- Turns the shaft of a cleaning pad at 24 rpm, both ways; 1.5 N m rated, 2.4 N m peak.
- Datum: shaft axis, at the height of the worm's axis.
- Worm: brass, single start, right hand, module 0.8, 8 mm pitch diameter, 20° pressure angle, 34 mm from the shaft. Ratio 75 to 1.
- Shaft: 10 mm knurled steel seat, with a 12 mm collar whose upper face is at -6 mm.
- Upper bearing housing: 19.6 mm across, begins at +2.8 mm.
- Pocket: 63.6 mm bore, from -14.5 to +6 mm.
- At assembly the wheel comes down past the worm, which is already in place.
- Greased, 0 to 40 °C. 120,000 a year.

The ratio and centres fix 75 teeth on a 60 mm pitch circle. Peak tooth force is 2.4 / 0.030 = 80 N. Spread over the full 8 mm face, that bends a tooth with about 30 MPa. Contact with a worm is narrower than that, so tooth life needs a test.

Acetal slides well on brass and needs little grease. The blank is moulded with its web and hub, which saves material. The teeth are then hobbed at the worm's 5.7° lead angle. A straight-opening mould could not release such slanted teeth, and hobbing also trues them to the bore.

A 2.5 mm web joins rim and hub. The hub runs from the collar at -6 mm up to +2.2 mm, 0.6 mm short of the bearing housing, for a long grip on the shaft. Its bore is 9.92 mm, so the 10 mm knurl bites in and carries the torque.

The lower tooth edges are chamfered 1 mm high, to lead them past the worm.

CAD program (CadQuery, mm):

```python
"""Worm wheel."""

import math
import cadquery as cq


def tan(degrees):
    return math.tan(math.radians(degrees))


def cos(degrees):
    return math.cos(math.radians(degrees))


def polar(radius, degrees):
    return radius * cos(degrees), radius * cos(degrees - 90)


SPLIT_Z = 40.5  # height of the worm's axis, on the same scale as BEARING_Z and COLLAR_SPAN; the wheel's own z = 0 lies there
MODULE, TEETH, WHEEL_W, BACKLASH, PRESSURE_ANGLE, TOOTH_LEAD_IN = 0.8, 75, 8, 0.2, 20, 1
WORM_D = 8
LEAD_ANGLE = math.degrees(math.atan(MODULE / WORM_D))
BEARING_Z = (26.5, 43.5)
SHAFT_SEAT = 10
COLLAR_SPAN = (32.5, 34.5)


def turned(*outline):
    """A closed outline of (radius, z), revolved about z."""
    return cq.Workplane("XZ").polyline(outline).close().revolve(360, (0, 0, 0), (0, 1, 0))


def wheel_blank():
    """Rim, web and hub about the middle of the face, before the teeth are cut; the lower chamfer leads them into the worm."""
    tip, rim, half, web = MODULE * (TEETH / 2 + 1), MODULE * TEETH / 2 - 2.8, WHEEL_W / 2, 1.25
    bore, hub, low, high = SHAFT_SEAT / 2 - 0.04, 7.6, COLLAR_SPAN[1] - SPLIT_Z, BEARING_Z[1] - 0.8 - SPLIT_Z
    return turned(
        (bore, low + 0.4), (bore + 0.4, low), (hub - 0.2, low), (hub, -web), (rim - 0.2, -web), (rim, -half),
        (tip - 2 * MODULE, -half), (tip - 0.05, TOOTH_LEAD_IN - half), (tip, 0), (tip - 0.05, half),
        (rim, half), (rim - 0.2, web), (hub, web), (hub - 0.1, high), (bore, high),
    )


def half_tooth(r, module, teeth, backlash, shift=0):
    """Half the angle that an involute tooth spans at the radius r."""
    pitch = module * teeth / 2
    involute = lambda a: math.tan(a) - a
    thick = module * (math.pi / 2 + 2 * shift * tan(PRESSURE_ANGLE)) - backlash
    return math.degrees(thick / (2 * pitch) + involute(math.radians(PRESSURE_ANGLE)) - involute(math.acos(min(1, pitch * cos(PRESSURE_ANGLE) / r))))


def make_worm_wheel():
    pitch = MODULE * TEETH / 2
    flank = [(r, half_tooth(r, MODULE, TEETH, BACKLASH)) for r in (pitch - 1.25 * MODULE, pitch, pitch + MODULE + 0.2)]
    twist = math.degrees((WHEEL_W / 2 + 1) * tan(LEAD_ANGLE) / pitch)
    sections = []
    for side in (-1, 1):
        left = [polar(r, side * twist + half) for r, half in flank]
        right = [polar(r, side * twist + 360 / TEETH - half) for r, half in flank]
        sections.append(
            cq.Workplane("XY", origin=(0, 0, side * (WHEEL_W / 2 + 1)))
            .moveTo(*left[0])
            .threePointArc(left[1], left[2])
            .lineTo(*right[2])
            .threePointArc(right[1], right[0])
            .close()
            .val()
        )
    gap = cq.Solid.makeLoft(sections, True)
    gaps = cq.Workplane("XY").polarArray(0, 0, 360, TEETH).eachpoint(lambda loc: gap.moved(loc))
    return wheel_blank().cut(gaps)


result = make_worm_wheel()
```
